The underside of a thermal cycler's lid is open around its heated plate. Please close that gap with a trim piece; 3,000 a year.

Measure from the centre of the heated plate, with z 0 at its face when raised, z up and y rearward. The plate is 132 x 90 mm with 5.5 mm corners, runs at 105 °C, and moves 10 mm down and back past the trim without touching. The lid shell around it is 141.9 x 114.9 mm inside, centred at y -2, but its rear wall stops at z 21. The heater's cable leaves through that opening, at the middle.

Four M3 threaded standoffs hang from the lid's frame at x ±58.5, y -52 and y 50, ending at z 8. A steel latch, 72 mm wide, passes down through the trim's level at the front and slides between y -58 and y -46.4.

Nothing loads the trim except a hand wiping it with 70% ethanol. Screw heads must not stand proud, since sample plates pass close beneath. It has to meet V-0.

Heat decides the material. The trim runs within a millimetre of a 105 °C plate, where PC-ABS would soften, so it is moulded in glass-filled PBT, V-0 grade.

It is a flat 2 mm frame, 141.2 x 114.2 mm, with about 0.35 mm to the shell at the sides and front. The rear edge has no wall behind it, and a notch there, 18 mm wide and 3.1 mm deep, gives the heater's cable room. The window measures 133.6 x 91.4 mm and leaves 0.8 mm beside the heated plate and 0.7 mm in front and behind. Its walls open upward by 0.6° so that the part leaves the mould.

The latch slides back to within 0.7 mm of the window's front edge, too little for a rail behind it. So the front is cut through over 74 mm, 1 mm wider than the latch on each side. With only wiping loads, the open frame is stiff enough on its four screws.

At each standoff a 9.4 mm boss rises to z 8. A 6.4 mm recess from below, 6 mm deep, takes the M3 head well inside the surface and leaves a 2 mm floor for it to clamp.

CAD program (CadQuery, mm):

```python
"""Bezel."""

import cadquery as cq

SIDES = (1, -1)


def pairs(x, *ys):
    """Places on both sides of the middle plane."""
    return [(s * x, y) for y in ys for s in SIDES]


AXIS_Y = 63
LID = (147, 120)
LID_Y = 61
TONGUE_HALF = 36
BEZEL_SCREWS = pairs(58.5, -52, 50)
HEATED = (132, 90, 6)

plate = (
    cq.Workplane("XY", origin=(0, LID_Y - AXIS_Y, 0))
    .rect(*[v - 5.8 for v in LID])
    .extrude(2)
    .edges("|Z")
    .fillet(2.5)
)
pins = (
    cq.Workplane("XY", origin=(0, 0, 2))
    .pushPoints(BEZEL_SCREWS)
    .circle(9.4 / 2)
    .extrude(6, taper=1)
)
window = (
    cq.Workplane("XY")
    .placeSketch(cq.Sketch().rect(HEATED[0] + 1.6, HEATED[1] + 1.4).vertices().fillet(6))
    .extrude(8, taper=-0.6)
)
tongue = cq.Workplane("XY", origin=(0, -50, 0)).rect(2 * TONGUE_HALF + 2, 30).extrude(2)
notch = cq.Workplane("XY", origin=(0, 55, 0)).rect(18, 6).extrude(2).edges("|Z").fillet(1)
screw_heads = (
    cq.Workplane("XY")
    .pushPoints(BEZEL_SCREWS)
    .circle(6.4 / 2)
    .extrude(6, taper=1)
)
screw_holes = (
    cq.Workplane("XY", origin=(0, 0, 6))
    .pushPoints(BEZEL_SCREWS)
    .circle(3.4 / 2)
    .extrude(2)
)

result = (
    plate.union(pins)
    .cut(window)
    .cut(tongue)
    .cut(notch)
    .cut(screw_heads)
    .cut(screw_holes)
)
```
